A painting robot's turret turns on a fixed round flange, and this part closes the gap between them so that overspray and fingers stay away from the bearing and the turret's stops. Measured up from the flange's underside, the flange is 465.6 mm across and 29 mm high, with eleven M5 threads in its rim at 13 mm, in 31° steps from -67° to 243°; the turning deck's underside is at 86 mm and reaches at least 236 mm from the axis, while stops and buffers inside reach 232 mm. A 4 mm backing strap lies behind any joint at -98°, from 32 to 81 mm up, with two M4 threads at -102°, 41 and 72 mm up; there is no working load, and 120 are needed a year.

This is a shield with no working load, so 2 mm DC01 sheet is enough. It is laser cut flat with all its holes and then rolled, which needs no tool of its own.

The inside diameter is 466 mm, 0.2 mm clear of the flange all round and 1 mm outside the buffers' reach. The ring starts level with the flange's underside and is 85 mm high. That leaves 1 mm below the turning deck: a narrow gap for spray, without rubbing.

Eleven 5.5 mm holes take the M5 screws. The rolled ends meet at -98° with a gap of under 1 mm, in the wide space between the first and last screws. The strap backs this joint; it is welded to one end, and two 4.5 mm holes in the other take its M4 screws. The joint can thus be drawn to the true diameter without welding across the visible face.

The model, in CadQuery:

```python
"""Guard ring. z is measured from the floor; the flange's underside, from which the brief measures, lies at COLUMN_TOP."""

import cadquery as cq

CLEAR = {3: 3.4, 4: 4.5, 5: 5.5, 6: 6.6, 8: 9, 10: 11, 12: 13.5}
COLUMN_TOP = 335
ROLL_GAP = 0.2
GUARD_D, GUARD_T, GUARD_H, GUARD_SEAM, GUARD_SCREW_Z, GUARD_SCREW_STEP = 470, 2, 85, -98, 348, 31
STRAP_Z = (367, 416)

# angle, z
GUARD_SCREWS = [(GUARD_SEAM + k * GUARD_SCREW_STEP, GUARD_SCREW_Z) for k in range(1, 12)]
STRAP_SCREWS = [(GUARD_SEAM - 4, z) for z in (STRAP_Z[0] + 9, STRAP_Z[1] - 9)]


def radial_hole(angle, z, diameter):
    return (
        cq.Workplane("YZ", origin=(GUARD_D / 2 + 1, 0, z))
        .circle(diameter / 2)
        .extrude(-(GUARD_T + 2))
        .rotate((0, 0, 0), (0, 0, 1), angle)
    )


ring = (
    cq.Workplane("XZ")
    .moveTo(GUARD_D / 2 - GUARD_T, COLUMN_TOP)
    .rect(GUARD_T, GUARD_H, centered=False)
    .revolve(360 - ROLL_GAP, (0, 0, 0), (0, 1, 0))
    .rotate((0, 0, 0), (0, 0, 1), GUARD_SEAM + ROLL_GAP / 2)
)
for angle, z in GUARD_SCREWS:
    ring = ring.cut(radial_hole(angle, z, CLEAR[5]))
for angle, z in STRAP_SCREWS:
    ring = ring.cut(radial_hole(angle, z, CLEAR[4]))

result = ring
```
